Needed: the live socket that passes 50 A from a 6.0 mm pin to a copper lug, in a plug made 200,000 times a year.

Measure from the socket's mouth. The pin enters up to 14 mm. It touches a separate spring band made of 0.25 mm strip, 11.8 mm long and sprung to a 7 mm bore, which must be inserted late and then stay in for good. The lug's flat face lies 16.6 mm behind the mouth. The lug is 3.5 mm thick there, with a 5.0 mm hole on the pin's axis that opens to 5.6 mm at the near side. The joint must not loosen with heat, and 4.5 mm is free behind the lug's near face.

Nylon will surround the part, inside a nose 13.4 mm across, and needs at least 1.5 mm of wall. Contact surfaces are silver plated.

Nearly every feature is round about the pin's axis, so the socket is turned from copper bar. An 8.6 mm outside and a 7 mm bore give 19.6 mm2, or 2.6 A/mm2 at 50 A, and leave the nylon up to 2.4 mm.

The band sits between a shoulder at 12.5 mm and a thin lip at the mouth. The lip is turned straight with a small lead-in, so the band slips in, and is then rolled down to 6.2 mm, which still passes the pin.

At the back a knurled spigot, 5.06 mm across, is pressed into the 5.0 mm hole. Its end is riveted to a head 7 mm across and 0.7 mm high, so the joint does not rely on the press fit alone. The spigot's 20 mm2 carries 2.5 A/mm2.

The bore is blind, so a 1.2 mm cross hole near its end lets the silver bath flow through.

CAD program (CadQuery, mm):

```python
"""Socket. Origin: the middle of its mouth. The spigot is riveted over the lug; after moulding the lip is rolled down on the band."""

from math import radians, tan
import cadquery as cq

NECK_Y = 12
SOCKET_Y, LIP_BORE, LIP_D, LIP_T = -4.6, 6.2, 7.8, 0.45
LIP_L, LIP_STOCK, LIP_LEAD = 0.9, 0.4, 0.2  # turned straight, with a lead-in for the band
SOCKET_D, SOCKET_BORE, BORE_DEPTH, PIN_DEPTH = 8.6, 7, 12.5, 14.3
BLEED_D, BLEED_Y = 1.2, 13.4  # lets the plating bath through the blind bore; the mould's core pin shuts it
SPIGOT_D = 5.06
SPIGOT_LEAD = 0.6
RIVET_D, RIVET_H, RIVET_STOCK = 7, 0.7, 1.4  # its end is riveted over the lug
SOCKET_L = NECK_Y - SOCKET_Y
LUG_T = 3.5


def span(d, y0, y1):
    """A round length of the socket, between those ends."""
    return cq.Workplane("ZX", origin=(0, y0, 0)).circle(d / 2).extrude(y1 - y0)


def point_of(d):
    """Length of the point of a 118 degree drill."""
    return d / 2 / tan(radians(59))


def socket_bore():
    """Seat for the band and room for the pin"""
    return (
        cq.Workplane("XY")
        .polyline([(0, -LIP_STOCK), (SOCKET_BORE / 2 + LIP_LEAD, -LIP_STOCK), (SOCKET_BORE / 2, LIP_T - 0.1), (SOCKET_BORE / 2, BORE_DEPTH),
                   (LIP_BORE / 2, BORE_DEPTH), (LIP_BORE / 2, PIN_DEPTH), (0, PIN_DEPTH + point_of(LIP_BORE))])
        .close()
        .revolve(360, (0, 0, 0), (0, 1, 0))
    )


riveted = True
rolled = True

back, r = SOCKET_L + LUG_T, SOCKET_D / 2
if riveted:
    end = span(RIVET_D, back, back + RIVET_H).faces(">Y").edges().fillet(0.5)
else:
    end = span(SPIGOT_D, back, back + RIVET_STOCK).faces(">Y").edges().chamfer(SPIGOT_LEAD / 2)

socket = (
    span(LIP_D, LIP_T if rolled else -LIP_STOCK, LIP_L)
    .union(span(SOCKET_D, LIP_L, SOCKET_L))
    .union(span(SPIGOT_D, SOCKET_L, back))
    .union(end)
    .cut(socket_bore())
)
if rolled:
    lip = (
        cq.Workplane("ZX")
        .circle(LIP_D / 2)
        .circle(LIP_BORE / 2)
        .extrude(LIP_T)
        .faces("<Y")
        .edges()
        .fillet(0.3)
    )
    socket = socket.union(lip)

bleed = cq.Workplane("XY", origin=(0, BLEED_Y, 0)).circle(BLEED_D / 2).extrude(r)

result = socket.cut(bleed)
```
